A robot's hip drive passes its torque from the gear's inner ring to the next link, through the hole in the link that carries the drive. We need the piece in between.

All heights are from the drive's mounting face. The carrying link is 10 mm thick there, with a 100 mm bore. The gear's outer ring, which stands still, reaches 2 mm into that bore and is open to 92.2 mm across. The gear's inner ring ends at 2.5 mm; it is 92 mm across, with a 28 mm recess 2.5 mm deep, twelve M6 threads on 76 mm and a radial slot for a 5 mm dowel on the same circle. The driven link has a 28 mm bore and the same holes, and must clear the carrying link by 1 mm. A tube of 20 mm, bonded in the centre, turns with the output.

Torque is 165 N m rated and 460 at peak. Forty a year, and weight matters.

The piece is a disc from 2.5 to 11 mm, 8.5 mm thick, so the driven link stands 1 mm clear of the carrying one. At 98 mm across it turns in the 100 mm bore with 1 mm to spare all round, and 0.5 mm above the gear's outer ring.

On each side a 28 mm pilot, 2 mm high, centres it in the gear's ring and centres the link on it. One long set of M6 screws goes through link and flange into the ring, so there is a single clamped joint. At 10 kN a screw and a friction of 0.15 it holds 12 × 10 × 0.15 × 38 = 684 N m, above the peak. The dowel only sets the angle.

Between pilot and screws the disc does little, and ten 11.5 mm holes lighten it. The middle is bored 20 mm for the tube. I turn it from 7075-T6, so that both pilots run true, and then drill it. The dowel is pressed into the flange, so its hole is reamed to 5 H7.

The part in FreeCAD (millimetres):

```python
"""Output flange A."""

import math
import FreeCAD as App
import Part
from FreeCAD import Vector

LEAD = 0.5  # lead-in chamfer of bores and spigots
EDGE = 0.3  # broken edge of turned steps
SLIP = 0.04  # play of pilots and bonded seats, off the shaft
Z = Vector(0, 0, 1)


def polar(radius, angle):
    return radius * math.cos(math.radians(angle)), radius * math.sin(math.radians(angle))


def chamfered(profile):
    """A lathe profile of (diameter, z) or (diameter, z, chamfer), as points in the XZ plane."""
    points = [Vector(p[0] / 2, 0, p[1]) for p in profile]
    out = []
    for before, here, after, given in zip(points[-1:] + points, points, points[1:] + points[:1], profile):
        out += [here + (other - here).normalize() * given[2] for other in (before, after)] if len(given) == 3 else [here]
    return out


def turn(profile):
    """Revolves a lathe profile about the z axis."""
    points = chamfered(profile)
    return Part.Face(Part.makePolygon(points + points[:1])).revolve(Vector(0, 0, 0), Z, 360)


def holes(places, d, z0, z1):
    return [Part.makeCylinder(d / 2, z1 - z0, Vector(x, y, z0)) for x, y in places]


def circle_of(count, pcd):
    """Places on a bolt circle; none lies on +x."""
    return [polar(pcd / 2, 180 / count + 360 * k / count) for k in range(count)]


PILOT = 2  # height of pilots on the gear and the output flange
OUTPUT_RING = 2.5  # the output bearing's inner ring stands this far above the mounting face

tube = 20  # bore of the output tube's bearing
spigot = 28  # pilot of the output flange
pilot = 100
plate = 10  # thickness of the link under the mounting screws
face = plate + 1
count, d, pcd = 12, 6, 76  # output screws: count, thread, circle
clear = 6.6
dowel = 5


def lighten(inner, outer, z0, z1, web=1.25):
    """A circle of holes between two diameters."""
    d, pcd = min(11, math.floor((outer - inner) / 2 - 2 * web)) + 0.5, (inner + outer) / 2
    return holes(circle_of(math.floor(math.pi * pcd / (d + 2 * web)), pcd), d, z0, z1)


def output_flange_profile():
    fit = spigot - SLIP
    low, high = OUTPUT_RING - PILOT, face + PILOT
    return [
        (tube, high, EDGE),
        (fit, high, LEAD),
        (fit, face),
        (pilot - 2, face, EDGE),
        (pilot - 2, OUTPUT_RING, EDGE),
        (fit, OUTPUT_RING),
        (fit, low, LEAD),
        (tube, low, EDGE),
    ]


flange = turn(output_flange_profile())
cutters = holes(circle_of(count, pcd), clear, 0, face)
cutters += holes([(pcd / 2, 0)], dowel, 0, face)
cutters += lighten(spigot + 2, pcd - d - 3, 0, face)

result = flange.cut(cutters)
Part.show(result)
```
